Two hinges, 155 mm apart, carry the door of a benchtop plasma cleaner. I'd like you to do the half that stays on the cabinet. Datum is the upright pin's axis at the hinge's mid-height; the door lies to the right.

- Panel: painted steel, 7 mm behind the axis. It has nuts 10 mm left of the axis: M4 at mid-height, M3 17.5 mm above and below.
- Pin: steel, 4 × 50 mm. It has to stay put without a clip.
- Door's half: a knuckle 11 mm long at mid-height, turning within 5.2 mm radius, with a 0.8 mm washer at each end.
- Stop: at 115° the door's front edge arrives 15 mm left of the axis and 3 mm behind it. Stop it there, before it reaches the paint.

The door weighs 2.2 kg, centred 135 mm from the axis, and is moved by hand in room air. That makes 300 leaves a year.

This leaf holds the pin and also stops the door. I mill it from 6061-T6 bar, 50 mm long, with both knuckles reamed in line.

The pin is held by a press fit over the lowest 8 mm only, where the bore is 3.98 mm. Above that it is 4.02 mm, so the pin slips in by hand and is pressed just for the last stretch. A tight bore over the full length would need far more force.

Between the knuckles is a gap of 12.7 mm: 11 for the door's knuckle, 1.6 for two washers and 0.1 of play. It is cut back to 5 mm left of the axis. The plate's nearest corner is then 5.8 mm from the axis, clear of the 5.2 mm turning radius.

The plate is 4 mm thick, so its face lies 3 mm behind the axis. It reaches 16 mm to the left, and the door's edge lands on it at 15. Countersunk screws keep that face clear.

The door pulls with 22 × 135 / 155 ≈ 19 N, which gives under 3 MPa across the screw holes.

The stop loads the leaf far more. If a hand pushes the open door on with 50 N at its knob, 257 mm from the axis, the edge presses on the two leaves with 50 × 257 / 15 ≈ 860 N, and the door pulls on the pins about as hard. That is 430 N for each leaf, 10 mm from the screws. The countersinks take 22.4 mm of the plate's length, which leaves (50 − 22.4) × 4² / 6 ≈ 74 mm³, so the stress is 430 × 10 / 74 ≈ 58 MPa. The bar yields at about 240 MPa.

The model, in FreeCAD:

```python
"""Fixed leaf. The pin lies along y through the origin; the door leaf's knuckle and two washers lie between its knuckles."""

import FreeCAD as App
import Part
from FreeCAD import Vector

CLEARANCE = {2.5: 2.9, 3: 3.4, 4: 4.5, 5: 5.5, 6: 6.6}
SINK = 2.24  # ISO 10642 head, in diameters
HINGE_L = 50
LEAF_T = 4
LEAF_W = 16
KNUCKLE_D = 8
KNUCKLE_L = 11
PIN_D = 4
PIN_SEAT = PIN_D - 0.02
PIN_SEAT_L = 8
PIN_GUIDE = PIN_D + 0.02
KNUCKLE_PLAY = 0.1
KNUCKLE_ROOM = 10
HINGE_WASHER = (4.3, 7, 0.8)  # bore, across, thick; it stays clear of the leaves' milled corners
KNUCKLE_GAP = KNUCKLE_L + 2 * HINGE_WASHER[2] + KNUCKLE_PLAY
PIN_Y = -7
LEAF_SCREW_X, LEAF_SCREW_PITCH = -10, 35


def countersunk(d, deep):
    """A clearance hole for an ISO 10642 screw, from z = 0 downward."""
    hole = CLEARANCE[d]
    sink = (SINK * d - hole) / 2
    shank = Part.makeCylinder(hole / 2, deep, Vector(0, 0, -deep))
    head = Part.makeCone(hole / 2, SINK * d / 2, sink, Vector(0, 0, -sink))
    return shank.fuse(head)


y0 = -HINGE_L / 2
r = KNUCKLE_D / 2
outline = Part.makePolygon([
    Vector(-r, y0, 0),
    Vector(-r, y0, PIN_Y + LEAF_T),
    Vector(-LEAF_W, y0, PIN_Y + LEAF_T),
    Vector(-LEAF_W, y0, PIN_Y),
    Vector(r, y0, PIN_Y),
    Vector(r, y0, 0),
])
knuckle = Part.Arc(Vector(r, y0, 0), Vector(0, y0, r), Vector(-r, y0, 0)).toShape()
profile = Part.Face(Part.Wire(outline.Edges + [knuckle]))
leaf = profile.extrude(Vector(0, HINGE_L, 0))

leaf = leaf.cut(Part.makeCylinder(PIN_SEAT / 2, HINGE_L, Vector(0, y0, 0), Vector(0, 1, 0)))
# the pin slips in as far as its seat, and is pressed home with 2 kN
leaf = leaf.cut(Part.makeCylinder(PIN_GUIDE / 2, HINGE_L, Vector(0, PIN_SEAT_L + y0, 0), Vector(0, 1, 0)))
leaf = leaf.cut(Part.makeBox(
    KNUCKLE_ROOM, KNUCKLE_GAP, -2 * PIN_Y,
    Vector(-KNUCKLE_ROOM / 2, (KNUCKLE_PLAY - KNUCKLE_GAP) / 2, PIN_Y),
))
for d, y in ((4, 0), (3, -LEAF_SCREW_PITCH / 2), (3, LEAF_SCREW_PITCH / 2)):
    leaf = leaf.cut(countersunk(d, LEAF_T).translated(Vector(LEAF_SCREW_X, y, PIN_Y + LEAF_T)))

result = leaf
Part.show(result)
```
